A motor's front ball bearing must be held against outward pull, and its opening kept narrow. The datum is the bearing's front face; "ahead" is toward the shaft end.

Requirements:
- Clamp the outer ring only: its land runs from 22 to 26 mm diameter.
- Fit a 36.2 mm recess whose floor lies 0.2 behind the datum.
- Use three M2.5 tapped holes at radius 15, at 30, 150 and 270 degrees; pan heads are 5 across and 2.1 high.
- Nothing, heads included, more than 4.3 ahead of the datum, where the machine begins.
- Clear the 10 mm shaft and its retaining ring, which turn at up to 12,000 rpm; the ring reaches 16 mm diameter and 1.3 ahead.
- No opening that admits a 1 mm wire (IP41).
- Hold 364 N outward, of which 65 N always acts.
- 5,000 a year.

Since the recess floor lies 0.2 behind the bearing's face, a flat rear face lands on the outer ring first, and the screws pull straight onto it. Each takes 364 / 3 = 121 N.

The cover is 35.7 across, so it drops into the recess with 0.25 all round, and 4 thick, which keeps it 0.3 inside the limit. A pocket 21.5 wide and 1.7 deep clears the retaining ring by 0.4 and stays off the bearing's inner ring. Ahead of it the bore narrows to 10.8. That leaves 0.4 round the shaft: too tight for a 1 mm wire, and without rubbing.

The screw heads sit in notches open to the rim, on floors 1.5 thick, so they end at 3.6, below the cover's face. With holes, notches and draft all drawn along the axis, it can be die-cast in A380 to size, without machining.

The part in build123d (millimetres):

```python
"""Bearing cover. Its rear face, z = 0, clamps the front bearing's outer ring."""

from math import cos, radians, sin, tan
from build123d import *

LEAD_IN = 0.3
CORE_DRAFT = 2
CLEARANCE = {2.5: 2.9, 3: 3.4}
COVER_D = 35.7
COVER_T = 4
COVER_SCREW_R, COVER_SCREW_ANGLES = 15, (30, 150, 270)
COVER_NOTCH_W, COVER_FLOOR, COVER_MOUTH_D, COVER_MOUTH_DEPTH = 5.8, 1.5, 12.5, 1.3
COVER_BORE = 10.8
COVER_ROOM_D = 21.5
COVER_ROOM_DEPTH = 1.7
DOWN = (Align.CENTER, Align.CENTER, Align.MAX)


def polar(radius, angle):
    return radius * cos(radians(angle)), radius * sin(radians(angle))


def ring(radius, angles):
    return [polar(radius, angle) for angle in angles]


def slope(length, angle):
    return length * tan(radians(angle))


def turned(points):
    """The half section of a round feature, from (radius, z) points."""
    with BuildSketch(Plane.XZ) as section:
        Polygon(*points, align=None)
    return section.sketch


mouth_z = COVER_MOUTH_DEPTH - COVER_T
with BuildPart() as cover:
    revolve(turned([
        (COVER_D / 2, 0), (COVER_ROOM_D / 2, 0), (COVER_ROOM_D / 2 - slope(COVER_ROOM_DEPTH, 10), -COVER_ROOM_DEPTH),
        (COVER_BORE / 2, -COVER_ROOM_DEPTH), (COVER_BORE / 2 + 0.1, mouth_z), (COVER_MOUTH_D / 2 - 0.2, mouth_z), (COVER_MOUTH_D / 2, -COVER_T),
        (COVER_D / 2 - slope(COVER_T, CORE_DRAFT) - LEAD_IN, -COVER_T), (COVER_D / 2 - slope(COVER_T, CORE_DRAFT), LEAD_IN - COVER_T),
    ]), Axis.Z)
    with BuildSketch(Plane.XY.offset(-COVER_T)):
        with PolarLocations(COVER_SCREW_R + COVER_NOTCH_W / 2, 3, COVER_SCREW_ANGLES[0]):
            SlotCenterToCenter(COVER_NOTCH_W, COVER_NOTCH_W)
    extrude(amount=COVER_T - COVER_FLOOR, taper=2 * CORE_DRAFT, mode=Mode.SUBTRACT)
    with Locations(ring(COVER_SCREW_R, COVER_SCREW_ANGLES)):
        Cone(CLEARANCE[2.5] / 2 + 0.1, CLEARANCE[2.5] / 2, COVER_FLOOR, align=DOWN, mode=Mode.SUBTRACT)

result = cover.part
```
